Back wall of a gas oven at about 280 °C; it also supports the oven's rear end, about 60 N on each side. x from the centreline, y from the cooker's front, z from the floor.

- Front face at y = 456. Side walls 430 apart and a roof at z = 625 run back to y = 470. The bottom plate's rear edge turns down from z = 289 to 275.
- Base rails: top at z = 196, from x = 204 to 221 on each side; 4.2 mm screws from below at x = ±209.5, y = 488.
- A drawer slides underneath: back at y = 470, top at z = 201.
- Burner's jet holder: M16, at x = 0, z = 300.
- Lamp: snaps into a 35.5 mm hole at x = -150, z = 570.
- Oven floor: two 4.2 mm screws from the front, x = ±120, z = 344.
- Heat shield: two 4.2 mm screws from behind, x = ±188, z = 245.
- 60,000 a year.

Without a support at the back, the oven would hang from the front frame alone. Separate feet would mean more pieces and welds, so the wall grows its own legs: one blank of 0.7 mm DC01EK, the enamelling grade, pierced, folded and enamelled after welding.

Each leg is 40 mm wide. It drops straight to z = 235, then slopes back to a foot at y = 478 that lies on the base rail. The slope takes it over and behind the drawer, whose back is 8 mm in front of the foot. The straight part also takes the heat shield's screws.

Top and sides turn back 14 mm as laps for spot welds. The lower edge stays flat against the bottom plate's turned edge.

Holes for the jet holder and lamp are 0.3 mm larger to allow for enamel. The floor's and legs' screws bite in drawn collars, since the sheet is thin.

The model, in CadQuery:

```python
"""Cavity back."""

import cadquery as cq

SKIN = 0.7
DRAWN = 3.5
COLLAR = 0.9
COLLAR_WALL = 0.48  # of the sheet's thickness, round a drawn hole
ENAMEL_ROOM = 0.3  # by which the coat narrows a hole
LOOSE = 5.2
LAP = 14
RAIL_Z = 196
OVEN_W, OVEN_Z0, OVEN_Z1, OVEN_BACK, FLOOR_Z = 430, 289, 625, 456, 335
BURNER_D = 22
BURNER_Z = OVEN_Z0 + BURNER_D / 2
HOLDER_THREAD = 16
LEG_X, LEG_W, LEG_KNEE, LEG_HEEL, LEG_FOOT = 213, 40, 235, 478, 20  # the legs that stand the cavity's back on the rails
SHIELD_Z = 218
SHIELD_RIM = 35
LAMP_X = -150
LAMP_Z = 570
FLOOR_SCREW_X = 120
FLOOR_LIP = 18
SIDES = (1, -1)
REAR = cq.Plane.named("ZX", origin=(0, OVEN_BACK + SKIN, 0))  # places on it are (z, x)
FOOT = cq.Plane.named("XY", origin=(0, 0, RAIL_Z + SKIN))
HOLDER = (BURNER_Z, 0)
LAMP = (LAMP_Z, LAMP_X)
FLOOR_SCREWS = [(FLOOR_Z + FLOOR_LIP / 2, s * FLOOR_SCREW_X) for s in SIDES]
LEG_SCREWS = [(s * (LEG_X - 3.5), LEG_HEEL + LEG_FOOT / 2) for s in SIDES]
SHIELD_SCREWS = [(SHIELD_Z + SHIELD_RIM - 8, s * (LEG_X - LEG_W + 15)) for s in SIDES]


def fold(plane, path, t, start, end):
    """Sheet that lies to the left of path, bent to the left at an inside radius of t, from start to end across the plane."""
    outer = [cq.Vector(*p) for p in path]
    ways = [(b - a).normalized() for a, b in zip(outer, outer[1:])]
    normals = [cq.Vector(-way.y, way.x) for way in ways]
    inner = [
        p + (m + n) * (t / (1 + m.dot(n)))
        for p, m, n in zip(outer, normals[:1] + normals, normals + normals[-1:])
    ]
    sheet = (
        cq.Workplane(plane)
        .workplane(offset=start)
        .polyline(outer + inner[::-1])
        .close()
        .extrude(end - start)
    )
    middle = cq.Workplane(plane).workplane(offset=(start + end) / 2).plane
    for corners, radius in ((outer, 2 * t), (inner, t)):
        for corner in corners[1:-1]:
            bend = cq.selectors.NearestToPointSelector(middle.toWorldCoords(corner.toTuple()).toTuple())
            sheet = sheet.edges(bend).fillet(radius)
    return sheet


def drill(body, plane, places, d, reach=5):
    return body.cut(cq.Workplane(plane).pushPoints(places).circle(d / 2).extrude(reach, both=True))


def drawn_holes(body, plane, places, t):
    """Pilot holes with a collar that stands on the plane, for tapping screws in a sheet of t."""
    collars = cq.Workplane(plane).pushPoints(places).circle(DRAWN / 2 + COLLAR_WALL * t).extrude(COLLAR)
    return drill(body.union(collars), plane, places, DRAWN)


low = OVEN_Z0 - LAP
x, rim, relief = OVEN_W / 2, OVEN_BACK + LAP, 2 * SKIN + 0.3

# panel with its sides and top folded to the rear
back = fold("XY", [(-x, rim), (-x, OVEN_BACK), (x, OVEN_BACK), (x, rim)], SKIN, low, OVEN_Z1 - relief)
back = back.union(
    fold("YZ", [(rim, OVEN_Z1), (OVEN_BACK, OVEN_Z1), (OVEN_BACK, low)], SKIN, relief - x, x - relief)
)

path = [(OVEN_BACK, low + 10), (OVEN_BACK, LEG_KNEE), (LEG_HEEL, RAIL_Z), (LEG_HEEL + LEG_FOOT, RAIL_Z)]
leg = fold("YZ", path, SKIN, LEG_X - LEG_W, LEG_X)
back = back.union(leg).union(leg.mirror("YZ"))

back = drawn_holes(back, FOOT, LEG_SCREWS, SKIN)
back = drill(back, REAR, SHIELD_SCREWS, LOOSE)
back = drill(back, REAR, [HOLDER], HOLDER_THREAD + 0.1 + ENAMEL_ROOM)
back = drill(back, REAR, [LAMP], 35.5 + ENAMEL_ROOM)
back = drawn_holes(back, REAR, FLOOR_SCREWS, SKIN)

result = back
```
